A stiff core is needed inside the soft fingertips of a prosthetic hand, one design for the ring and the little finger. Datum: the middle joint's axis, x toward the tip, z toward the finger's back.

- **Joint:** a 3 mm pivot in two bronze bushes, 4 mm outside and 3.3 mm long, pressed in from both sides. Their flanges fill a 9.8 mm fork if the core is 7 mm wide there.
- **Coupling:** a link beside the core, 4.2 mm off the middle plane, moves a 2 mm pin at x 2.3, z −4.4.
- **Soft cover:** silicone, moulded round the core, ending at x 34.5 or 40. At x 28 the shorter one spans z −2.4 to −11.6. It must not pull off or turn.

A 30 N knock on the longer tip puts 340 N on the pin. The tip also takes 40 N sideways. Sweat. 400 a year.

One flat plate, 7 mm thick, does the whole job, so the core is milled from flat 7075-T6 bar and anodised. All holes run straight across.

The tongue round the joint has 3 mm radius, 1 mm of wall round the bushes. The coupling pin sits in a horn of 2.1 mm radius below it. The link pulls from one side, so the pin also tips in its hole. 340 N gives about 24 MPa of even pressure and 87 MPa from tipping, 110 MPa at the hole's mouth. That is why the horn keeps the full 7 mm.

From there the core bends toward the palm and ends at x 30, inside both covers, with 4.5 mm of rubber ahead of it in the shorter one. Three 2.5 mm cross holes let the silicone flow through, so the cover is locked in rubber and doesn't rely on adhesion.

CAD program (build123d, mm):

```python
"""Short distal core."""

import functools
import math
from build123d import *

FINGERS = {
    "index": ((97, 24.5, 1), 1, 38, 48, 42, 0),
    "middle": ((101, 5, 4.5), -1, 38, 48, 42, 0),
    "ring": ((97, -14, 5.5), 2.5, 38, 40, 30, 8),
    "little": ((87, -33, 2), 0, 32, 34.5, 30, 0),
}
LUG_WIDTH = 7
TONGUE_R = 3
BUSH_D = 4
PIN_D = 2
HORN = (5, -62)
ABOVE = (Align.CENTER, Align.CENTER, Align.MIN)
CUT = Mode.SUBTRACT
ACROSS = Rot(-90, 0, 0)


def polar(radius, angle):
    return radius * math.cos(math.radians(angle)), radius * math.sin(math.radians(angle))


def heading(a, b):
    return math.degrees(math.atan2(b[1] - a[1], b[0] - a[0]))


def contour(*corners):
    """A face bounded, anticlockwise, by arcs (x, y, radius) and their tangents. A negative radius is hollow, 0 is sharp."""
    spans = []
    for (x0, y0, r0), (x1, y1, r1) in zip(corners, corners[1:] + corners[:1]):
        out = Vector(polar(1, heading((x0, y0), (x1, y1)) - math.degrees(math.acos((r0 - r1) / math.hypot(x1 - x0, y1 - y0)))))
        spans.append((Vector(x0, y0) + out * r0, Vector(x1, y1) + out * r1))
    edges = []
    for (a, b), (c, _) in zip(spans, spans[1:] + spans[:1]):
        edges.append(Edge.make_line(a, b))
        if (c - b).length > 1e-6:
            edges.append(Edge.make_tangent_arc(b, b - a, c))
    return Face(Wire(edges))


def rod(d, z0, z1, at=Location(), mode=Mode.ADD):
    """A round boss, or with mode=CUT a hole, along the z of a frame."""
    with Locations(at * Pos(0, 0, min(z0, z1))):
        Cylinder(d / 2, abs(z1 - z0), align=ABOVE, mode=mode)


def both(width):
    return -width / 2, width / 2


def spot(point, y=0.0):
    return Pos(point[0], y, point[1])


def core_keys(length):
    """Places of the holes through which the silicone keys itself to the core."""
    return (0.3 * length, -2.2), (0.57 * length, -2.6), (0.78 * length, -0.14 * length)


@functools.cache
def distal_core(length):
    _, knee, _ = core_keys(length)
    with BuildPart() as core:
        side = contour((0, 0, TONGUE_R), (*polar(*HORN), 2.1), (knee[0] - 3, knee[1] - 10.4, -8), (length - 2, -0.205 * length, 2), (*knee, 2.8))
        extrude(Plane.XZ * side, LUG_WIDTH / 2, both=True)
        for point, d in (((0, 0), BUSH_D), (polar(*HORN), PIN_D), *((key, 2.5) for key in core_keys(length))):
            rod(d, *both(LUG_WIDTH), spot(point) * ACROSS, CUT)
    return core.part


result = distal_core(FINGERS['little'][4])
```
